- Protects a plywood firewall where the screws of an engine's rubber mounts pass through it.
- Firewall: birch plywood, 6 mm thick. Its holes can be opened to 10 mm at most.
- On the rear face sits a rubber mount, 20 mm across, with an M6 thread. The M6 screw comes from the front, with a ribbed lock washer 10 mm across under its head.
- Datum: the firewall's front face. Up to 5 mm in front of it is free for this piece, 20 mm across.
- Loads: 50 N sideways, shaking with the engine, and up to 1.5 kN of pull from the screw.
- The wood may shrink, and the joint must stay tight.
- 150 a year.

Bare plywood would fail in two ways here: a shaking thread saws the hole oval, and a 10 mm washer crushes the face. A flanged sleeve answers both. It is turned, drilled and parted off 6061 bar in one setting, which suits 150 a year.

The shank is 8 mm across with a 6.4 mm bore for the M6 screw. It spreads the side load over smooth metal: 50 / (8 x 5.6) = 1.1 MPa on the wood. The flange, 16 x 2 mm, spreads the screw's 1.5 kN over 149 mm², about 10 MPa; the washer alone round the same hole would press with nearly 60.

The shank is 5.6 mm long, 0.4 less than the wood. A full-length sleeve would take the clamp itself as soon as the plywood shrank. With this one the screw can still grip the wood until that is down to 5.6 mm, and drying by ten points of moisture takes about 0.2 mm off it. But the screw doesn't follow by itself: at about 1000 MPa across the plies, its pull squeezes the wood by only 10 / 1000 x 6 = 0.06 mm, and three points of drying use that up. So the joint as drawn doesn't stay tight unattended: the screws must be retightened after the first dry weeks, and at each service. If someone overtightens, the sleeve bottoms on the mount after 0.4 mm.

CAD program (FreeCAD, mm):

```python
"""Firewall sleeve."""

import FreeCAD as App
import Part
from FreeCAD import Vector

THICK_PLY = 6
BOLT_SLEEVE, SLEEVE_FLANGE = (8, 6.4), (16, 2)  # round the screws of the engine's mounts: they take the shear and spread the clamp
FIREWALL_NIP = 0.4


def make_sleeve(length):
    """z = 0 is under its flange."""
    flange = Part.makeCylinder(SLEEVE_FLANGE[0] / 2, SLEEVE_FLANGE[1])
    tube = Part.makeCylinder(BOLT_SLEEVE[0] / 2, length, Vector(0, 0, -length))
    hole = Part.makeCylinder(BOLT_SLEEVE[1] / 2, length + SLEEVE_FLANGE[1] + 2, Vector(0, 0, -length - 1))
    return flange.fuse(tube).cut(hole).removeSplitter()


result = make_sleeve(THICK_PLY - FIREWALL_NIP)
Part.show(result)
```
